This part closes the rear of a small robot joint's motor and holds the shaft's rear bearing true to the stator; z runs forward from the housing's rear face, which has a 30 mm bore (30.000 to 30.016), four M2 threads at 45°, 135°, 225° and 315° on a 34 mm circle, and a 2 mm pin at 90° on it. The bearing, 15 mm outside, lies at z = -0.5 to 3.5 mm with a 14.8 mm wave spring in 1.5 mm of room behind it, pushing with up to 31 N; a 12.1 mm snap ring turns inside that spring, the winding begins at z = 1.7, with coils outside 19.4 mm, and its leads with a 6.6 x 1.7 mm plug come out at 165°, 12.3 mm from the axis. Circuit boards hang on posts that seat at z = -3 mm, by three M2 studs, 4 mm long, on a 25 mm circle from 0°, and a cover of 38 mm bore slides over; 1,500 a year.

Two fits matter, the housing's bore and the bearing, so rim, spigot and bearing seat are turned in one chucking from 6061-T6. Holes and slot are milled, and the part is anodised. Spigot and bearing seat keep their limits after that: 29.982 to 29.998 mm and 15 H7, with the seat's axis in a zone 0.02 mm across about the spigot's. A film of 0.01 mm adds about as much to the spigot's diameter and takes as much from the seat's, so they are turned that much smaller and larger.

The spigot is 29.99 mm across and 1.2 mm high, and stops 0.5 mm short of the winding. A nose of 17.4 mm reaches through the coils to z = 3.5 and holds the bearing over all its width but a 0.3 mm lead-in, with 1.2 mm of wall. Behind the spring a lip takes its push; its 12.8 mm bore is wider than the snap ring.

The rim is 37.97 mm, which centres the cover, and 1.5 mm thick. Behind it the body narrows to 29.6 mm to make room for the screw heads. At the studs the plate is 4.2 mm thick, enough for all 4 mm of thread. A slot of 8.4 x 2.8 mm passes the plug with its leads; silicone glass sleeving, 0.3 mm thick, is then glued into it and keeps its edges off them. The pin's hole is 2.5 mm wide, so it sets the angle without fighting the spigot.

The part in build123d (millimetres):

```python
"""Bearing plate. Holds the rear bearing and the boards, and centres the cover."""

import math
from build123d import *

BOSS_H = 1.5
COVER_L = 21
Z_COVER = BOSS_H
Z_HOUSING = Z_COVER + COVER_L
LEAD = 0.3
SLIP = 0.03
GEAR_PILOT_H = 1.2
TURNED_FIT = 0.01
CLEARANCE = {1.6: 1.8, 2: 2.2}
PLATE_PIN_CLEAR = 2.5  # passes the free end of a 2 mm spring pin, ISO 8752
STATOR_D = 30
BEARING_D = 15
BEARING_W = 4
Z_REAR_BEARING = Z_HOUSING - 0.5
WASHER_ROOM = 1.5
PLATE_RIM_T, PLATE_BODY_D, PLATE_NOSE_D, PLATE_LIP_D = 1.5, 29.6, 17.4, 12.8
PLATE_SCREW_PCD = 34
PLATE_SCREW_ANGLES, PLATE_DOWEL_ANGLE = range(45, 360, 90), 90
PLATE_NOSE_Z = Z_REAR_BEARING + BEARING_W - Z_HOUSING
PLATE_SEAT_Z = Z_REAR_BEARING - WASHER_ROOM - Z_HOUSING
COVER_BORE = 38
COVER_END_T = 1.5
POST_PCD = 25
POST_ANGLES = (0, 120, 240)
BOARD_T = 1
SPACER_L = 3.5
STANDOFF_L = 5.5
Z_DRIVE = Z_COVER + COVER_END_T + SPACER_L
Z_ENCODER = Z_DRIVE + BOARD_T + STANDOFF_L
Z_PLATE = Z_ENCODER + BOARD_T + STANDOFF_L
PLATE_REAR = Z_PLATE - Z_HOUSING
LEAD_ANGLE = 165
LEAD_SLOT_R, LEAD_SLOT_L, LEAD_SLOT_W = 12.3, 8.4, 2.8  # passes the plug


def polar(radius, angle):
    return radius * math.cos(math.radians(angle)), radius * math.sin(math.radians(angle))


def circle_of(pcd, angles, z=0):
    """Places on a bolt circle, each with its x pointing outward."""
    return [Location((*polar(pcd / 2, a), z), a) for a in angles]


def half_section(*corners):
    """The sketch of a round piece, from its corners as (diameter, z)."""
    return Plane.XZ * Face(Wire.make_polygon([(d / 2, z) for d, z in corners]))


def rims(piece, *corners):
    """A piece's edges that run round its axis at (diameter, z)."""
    round_edges = [e for e in piece.edges().filter_by(GeomType.CIRCLE) if math.hypot(e.arc_center.X, e.arc_center.Y) < 1e-4]
    return [e for e in round_edges for d, z in corners if abs(2 * e.radius - d) < 1e-4 and abs(e.arc_center.Z - z) < 1e-4]


with BuildPart() as plate:
    rim, spigot = COVER_BORE - SLIP, STATOR_D - TURNED_FIT
    revolve(half_section(
        (PLATE_LIP_D, PLATE_REAR), (PLATE_BODY_D, PLATE_REAR), (PLATE_BODY_D, -PLATE_RIM_T), (rim, -PLATE_RIM_T), (rim, 0), (spigot, 0),
        (spigot, GEAR_PILOT_H), (PLATE_NOSE_D, GEAR_PILOT_H), (PLATE_NOSE_D, PLATE_NOSE_Z), (BEARING_D, PLATE_NOSE_Z),
        (BEARING_D, PLATE_SEAT_Z), (PLATE_LIP_D, PLATE_SEAT_Z)), Axis.Z)
    chamfer(rims(plate, (rim, -PLATE_RIM_T), (spigot, GEAR_PILOT_H), (BEARING_D, PLATE_NOSE_Z)), LEAD)
    with Locations(*circle_of(PLATE_SCREW_PCD, PLATE_SCREW_ANGLES)):
        Hole(CLEARANCE[2] / 2)
    with Locations(*circle_of(PLATE_SCREW_PCD, [PLATE_DOWEL_ANGLE])):
        Hole(PLATE_PIN_CLEAR / 2)
    with Locations(*circle_of(POST_PCD, POST_ANGLES)):
        Hole(2 / 2)  # M2 for the standoffs
    with BuildSketch(Plane.XY.offset(GEAR_PILOT_H)):
        with Locations(*circle_of(2 * LEAD_SLOT_R, [LEAD_ANGLE])):
            SlotOverall(LEAD_SLOT_L, LEAD_SLOT_W, rotation=90)
    extrude(amount=PLATE_REAR - GEAR_PILOT_H, mode=Mode.SUBTRACT)

result = plate.part
```
